In a drone's direct-drive motor the magnets and the propeller sit on one spinning bell. This shaft ties the bell to its bearings. Torque doesn't pass through it.

Heights are from the motor's mounting face.
- Bearings: two 6901, bore 12 mm, with a spacer between their inner rings. The stack runs from 0 to 16 mm. They must come off for replacement.
- Bell: aluminium, bore 12 mm from 16 to 28 mm. It must not work loose.
- The propeller's hub is fitted later, over the shaft's top, with a 15.1 mm bore.
- Below the bearings there is a recess, 20 mm across and 3.5 mm deep.
- Thrust: 60 N, pulling the bell away from the bearings in half the motors and pushing it onto them in the others.
- 4,400 rpm, rain and dust.
- 800 a year, eight to an aircraft, so mass matters.

One end has to stay in the bell for good, while the other must leave its bearings. So the shaft has two diameters: 12.05 mm presses into the bell, and 11.98 mm slides through the bearings. A short cone between them starts the press fit. Both are turned in one chucking, because any offset would shake the propeller.

A 15 mm head, 1.5 mm thick, rests on the bell's top. Thrust passes from bell to head, down the shaft and into a circlip under the lower bearing, so the press fit needn't carry it. The head still passes the propeller hub's 15.1 mm bore.

The circlip's groove is 11.5 mm across. The shaft ends 2.6 mm below the bearings, inside the 3.5 mm recess.

A 6 mm bore saves about 7 g. At the groove 76 mm² remain, so 60 N makes less than 1 MPa. Stainless steel 303 turns well and resists rain.

The model, in build123d:

```python
"""Motor shaft."""

from build123d import *

BEARING_W = 6
BEARING_GAP = 4
STACK_TOP = 2 * BEARING_W + BEARING_GAP
SHAFT_HEAD_D = 15
SHAFT_HEAD_H = 1.5
SEAT_TOP = 28


def outline(points, radius=0):
    with BuildSketch(mode=Mode.PRIVATE) as sketch:
        turn = sum(a[0] * b[1] - a[1] * b[0] for a, b in zip(points, [*points[1:], points[0]]))
        Polygon(*(points if turn > 0 else points[::-1]), align=None)
        if radius:
            fillet(sketch.vertices(), radius)
    return sketch.sketch


def turned(profile, plane=Plane.XY, mode=Mode.ADD):
    """A profile of (radius, height), revolved about the plane's Z."""
    revolve(plane.location * (Plane.XZ * outline(profile)), Axis(plane.origin, plane.z_dir), mode=mode)


SHAFT_PROFILE = [(3, -2.6), (5.6, -2.6), (5.99, -2.2), (5.99, -1.1), (5.75, -1.1), (5.75, 0), (5.99, 0), (5.99, STACK_TOP), (6.025, STACK_TOP + 0.5), (6.025, SEAT_TOP),
                 (SHAFT_HEAD_D / 2, SEAT_TOP), (SHAFT_HEAD_D / 2, SEAT_TOP + SHAFT_HEAD_H), (3, SEAT_TOP + SHAFT_HEAD_H)]

with BuildPart() as shaft:
    turned(SHAFT_PROFILE)

result = shaft.part
```
